- Joins two nylon struts end to end in a ball cage that is knocked about at 3 m/s.
- Datum: the seam, on the struts' centre line, an arc of 132 mm radius. The struts are 6 mm deep.
- Each strut has a slot 1.72 mm wide, open to the inside of the ball. It starts 1.4 mm under the outer face and runs 14.9 mm back from the seam.
- A 2 mm screw crosses each slot 10.5 mm from the seam, 0.65 mm inside the centre line.
- Load: about 2.1 N m of inward bending at the seam when a wall hits it square. The plain strut yields at 1.4 N m.
- It must not cut into the nylon.
- 1,200 a year.

An inward knock presses the slots' roofs on the link near the seam, while the two screws hold it back, so bending peaks at mid-length, between the holes. The slot allows little more than 1.5 × 4.5 mm there, a section of 1.52 × 4.5² / 6 = 5.1 mm³.

At 2.1 N m that means 410 MPa. 6061-T6 yields near 275 and is out. 7075-T6, at about 500, bears 2.6 N m.

It is a flat profile, so it is laser-cut from 1.52 mm sheet, with 0.1 mm of play on each side. The outline follows the strut's arc, which keeps it parallel to the roof along its 28 mm. The holes are 2.1 mm, close on the screws, because slack there becomes slack in the ball. Corners are rounded by 0.8 mm, and tumbling takes off the sharp edges.

The model, in CadQuery:

```python
"""Cage link."""

import math
import cadquery as cq

SET_CLEAR = 2.1
CAGE_D = 270
STRUT_H = 6
LINK_L, LINK_H, LINK_T, LINK_PITCH, LINK_CORNER, LINK_ROOF = 28, 4.5, 1.52, 21, 0.8, 1.4
CAGE_R = (CAGE_D - STRUT_H) / 2
LINK_DROP = LINK_ROOF + (LINK_H - STRUT_H) / 2  # of a link's middle under the strut's


def make_cage_link():
    """Carries a seam's bending: 2.6 N m before it yields, where the plain strut bears 1.4. Y points out of the ball"""
    radius, half_arc = CAGE_R - LINK_DROP, LINK_L / 2 / CAGE_R
    outer, inner = radius + LINK_H / 2, radius - LINK_H / 2

    def polar(r, angle):
        """A point at radius r about the ball's middle, angle in radians from Y"""
        return r * math.sin(angle), r * math.cos(angle) - CAGE_R

    return (
        cq.Workplane("XY")
        .moveTo(*polar(outer, -half_arc))
        .threePointArc(polar(outer, 0), polar(outer, half_arc))
        .lineTo(*polar(inner, half_arc))
        .threePointArc(polar(inner, 0), polar(inner, -half_arc))
        .close()
        .extrude(LINK_T)
        .edges("|Z")
        .fillet(LINK_CORNER)
        .faces(">Z")
        .workplane(origin=(0, 0, 0))
        .pushPoints([polar(radius, side * LINK_PITCH / 2 / CAGE_R) for side in (1, -1)])
        .hole(SET_CLEAR)
    )


result = make_cage_link()
```
